Two links carry each side of a robot's lid, and on the right this part joins them to the lid. It is screwed up against the flat ceiling of a pocket in the lid by two M5 screws, 40 mm apart fore and aft. Taken from that ceiling, the long link's pin is 26 down and 2 ahead of the front screw; the short link's pin is 12 down and 2 behind the rear screw. The links are 4 thick and 13 wide, with middle planes 13.9 (long) and 22.1 (short) inboard of the screws; they turn on shoulder screws with 4 mm of M4 thread and 0.1 side play. With the lid shut, the body's deck lies 34 below the ceiling. A shove on the open lid pulls the rear pin away from the ceiling with 440 N and pushes the front one toward it with 140 N. Rain gets in. The yearly number is 60.

Depth is what is scarce here: the long link's pin sits 26 down and the deck is at 34. I allow 6.5 mm of metal below that pin, so the plate ends at 32.5 and clears the deck by 1.5.

A single angle in 4 mm 304 stainless does the job. Its upright fills the room between the links, less 0.1 on each side, and its flange turns outboard under the two screws. The bend takes up 8 mm below the ceiling; the upper pin's hole begins at 10, so it stays in flat metal. Both pin holes are tapped M4, the second with a position tolerance of 0.06 from the first, to keep the linkage free.

The rear pin's pull acts 22.1 mm inboard of the screws and bends the flange there. With half the 57 mm length carrying it, less the screw's 5.5 mm hole, 440 N give about 159 MPa, still below this steel's yield of about 205. The lower rear corner is cut off at a slant.

The part in FreeCAD (millimetres):

```python
"""Right hinge leaf, drawn at its place in the robot with the lid shut: the front is -y, z is up, and x = 0 is the robot's middle.

The pocket's ceiling lies at z = 704, and the screws at x = -166. Complex numbers are points of the side view, y + iz.
"""

import math

import FreeCAD as App
import Part
from FreeCAD import Vector

BEND = 4                            # inside bend radius
CLEAR = {3: 3.4, 4: 4.5, 5: 5.5, 6: 6.6, 8: 8.4, 12: 13}    # clearance holes
BODY_W = 590
LID_TOP = 728
POCKET_Z = 704
HINGE_X = 150
HINGE_T = 4
HINGE_R = 6.5
LONG_HEAD = 188 + 678j
SHORT_HEAD = 232 + 692j
LEAF_SCREW_X = 166
LEAF_SCREW_Y = (190, 230)
X = Vector(1, 0, 0)
Z = Vector(0, 0, 1)


def bores(points, way, diameter, depth):
    """Flat-ended holes that start at the points and run along way."""
    return [Part.makeCylinder(diameter / 2, depth, p, way) for p in points]


def side_outline(points, radius):
    """A rounded outline in the side view, drawn right through the robot."""
    corners = [Vector(-BODY_W, p.real, p.imag) for p in points]
    face = Part.Face(Part.makePolygon(corners + corners[:1]))
    solid = face.extrude(X * (2 * BODY_W))
    along_x = [e for e in solid.Edges if abs(e.CenterOfMass.x) < 0.001]
    return solid.makeFillet(radius, along_x)


sx = -1

low = LONG_HEAD.imag - HINGE_R
y0, y1 = LONG_HEAD.real - HINGE_R, SHORT_HEAD.real + HINGE_R

# Bent sheet: its section at y0, reaching to y1
tip_x = sx * (LEAF_SCREW_X + 8)
outer_x, inner_x = sx * (HINGE_X - HINGE_T), sx * HINGE_X
bend_x, bend_z = sx * (HINGE_X + BEND), POCKET_Z - HINGE_T - BEND
diagonal = Vector(-sx, 0, 1) * math.sqrt(0.5)
centre = Vector(bend_x, y0, bend_z)

a = Vector(tip_x, y0, POCKET_Z)
b = Vector(bend_x, y0, POCKET_Z)
c = Vector(outer_x, y0, bend_z)
d = Vector(outer_x, y0, low)
e = Vector(inner_x, y0, low)
f = Vector(inner_x, y0, bend_z)
g = Vector(bend_x, y0, POCKET_Z - HINGE_T)
k = Vector(tip_x, y0, POCKET_Z - HINGE_T)
section = Part.Wire([
    Part.LineSegment(a, b).toShape(),
    Part.Arc(b, centre + diagonal * (BEND + HINGE_T), c).toShape(),
    Part.LineSegment(c, d).toShape(),
    Part.LineSegment(d, e).toShape(),
    Part.LineSegment(e, f).toShape(),
    Part.Arc(f, centre + diagonal * BEND, g).toShape(),
    Part.LineSegment(g, k).toShape(),
    Part.LineSegment(k, a).toShape(),
])
part = Part.Face(section).extrude(Vector(0, y1 - y0, 0))

part = part.common(side_outline([complex(y0, LID_TOP), complex(y0, low), complex(y1 - 20, low), complex(y1, low + 9), complex(y1, LID_TOP)], 5))
part = part.cut(bores([Vector(0, p.real, p.imag) for p in (LONG_HEAD, SHORT_HEAD)], X * sx, 4, BODY_W))
part = part.cut(bores([Vector(sx * LEAF_SCREW_X, y, POCKET_Z) for y in LEAF_SCREW_Y], -Z, CLEAR[5], HINGE_T))

result = part.removeSplitter()
Part.show(result)
```
